- A drone holds its height with a small air-pressure sensor on its main board. Gusts from the rotors and light falling on the chip disturb the reading. This part must calm both and still let slow pressure changes through.
- Datum: sensor's centre, on the board's upper face.
- The nearest tall part is a push-button switch, whose corner lies 6.2 to one side and 3.7 forward.
- The button above that switch comes down to 7.3 over the board.
- No load; it must not press hard on the sensor.
- Dry air up to 40 °C, with vibration from four motors.
- 200,000 a year, placed by hand.

Air has to reach the sensor, but slowly. Open-cell foam does that: pressure evens out through the pores, while a gust loses its speed in them. Black foam also keeps light off the chip.

A block of 8 x 8 mm covers the sensor with a wide margin, so the foam also lies on the board all round and air can't slip in underneath. At 5 mm it is thick enough to slow air from above and stays more than 2 mm below the pressed button. Nothing presses on it from above, so the sensor feels only the foam's own softness.

It is die-cut from sheet, the cheapest way to make a flat pad, and glued to the board by a band 2 mm wide round its edge. The middle 4 x 4 mm must stay free of glue, which would close the sensor's air hole. The corners have a 1 mm radius, which cuts cleanly and is less likely to lift.

The model, in CadQuery:

```python
"""Barometer foam."""

import cadquery as cq

PAD_R = 1.0
FOAM_PAD = (8.0, 8.0, 5.0)

result = (
    cq.Workplane("XY")
    .box(*FOAM_PAD, centered=(True, True, False))
    .edges("|Z")
    .fillet(PAD_R)
)
```
